A robot's joint drive is hollow, and its harness needs a smooth passage that keeps it off the spinning motor shaft. Lengths are from the tube's rear end.

- Inside: a bundle of cables and air lines, 14.2 mm across, which twists as the joint turns.
- Outside: the motor shaft has a 27 mm bore and spins at up to 3,600 rpm round the tube. An oil seal in a nut on that shaft runs on the tube between 107.5 and 111.5 mm, on 24.9 mm.
- Front: the joint's output hub has a 24.87 mm bore from 134.5 to 151.5 mm. It must carry the tube, and leave 0.6 mm at its end for a bush's collar.
- Rear: an encoder ring slides over the tube and must turn with it, in one position only. It has a 2.5 mm key and, opposite, a sprung key for a 4 mm gap. Both reach 4.5 mm in.
- 1,000 a year.

The seal decides the material. At 3,600 rpm its lip rubs on 24.9 mm at about 4.7 m/s, which would wear a groove in aluminium or soft steel. I take precision tube of 42CrMo4, 26 x 2 mm, cut it to 150.9 mm, turn it to 25.3 mm, notch it, then harden it and grind the outside.

Grinding takes the last 0.4 mm. Stock of 25 mm won't do: it may come 0.08 mm under size, and the 0.02 mm then left can't clean up a tube that has warped in hardening. The finished tube measures 24.9 mm, about 1 mm clear of the spinning shaft all round. The bore is 22 mm, so the 14.2 mm bundle can twist freely. The ends are chamfered to protect the cables and to ease the press fit.

In front, 16.4 mm of the tube sits in the hub with 0.03 mm of interference, enough for a part that bears only the seal's drag and turns an encoder ring. Two notches at the rear, 3 and 4 mm wide and 5 mm long, make sure that the ring goes on one way only. The seal is pushed on over this end too, before the ring. The notches' edges would cut its lip, and the 0.3 mm chamfer could fold it, so I have it fitted over a polished steel sleeve, 25 mm in bore and 0.2 mm thick. This covers the last 7 mm of the tube and tapers to 22 mm behind it, which opens the lip gently. It is then drawn off to the rear, where the tube stands 8 mm out of the motor shaft.

The part in FreeCAD (millimetres):

```python
"""Large cable tube. Z = 0 is the drive's mounting face: the tube's rear end lies at Z = -117.5, and its front end at Z = 33.4."""

import FreeCAD as App
import Part
from FreeCAD import Vector

TUBE_GRIND, TUBE_KEYS, TUBE_NOTCH = 0.1, (3, 4), 5  # how far a cable tube is finished under its nominal diameter; widths and length of its two notches

tube = (25, 1.5)  # outside, wall
tube_d = tube[0] - TUBE_GRIND
tube_end = -117.5
tube_top = 33.4


def make_cable_tube():
    """Steel, hardened and ground for the seal's lip. Two unlike notches turn the output encoder ring, which goes on one way only."""
    base = Vector(0, 0, tube_end)
    length = tube_top - tube_end
    part = Part.makeCylinder(tube_d / 2, length, base)
    part = part.cut(Part.makeCylinder(tube[0] / 2 - tube[1], length, base))
    part = part.makeChamfer(0.3, [e for e in part.Edges if isinstance(e.Curve, Part.Circle)])
    # a fitting sleeve covers the notches while the seal passes
    for width, x in zip(TUBE_KEYS, (0, -tube[0])):
        part = part.cut(Part.makeBox(tube[0], width, TUBE_NOTCH, Vector(x, -width / 2, tube_end)))
    return part


result = make_cable_tube()
Part.show(result)
```
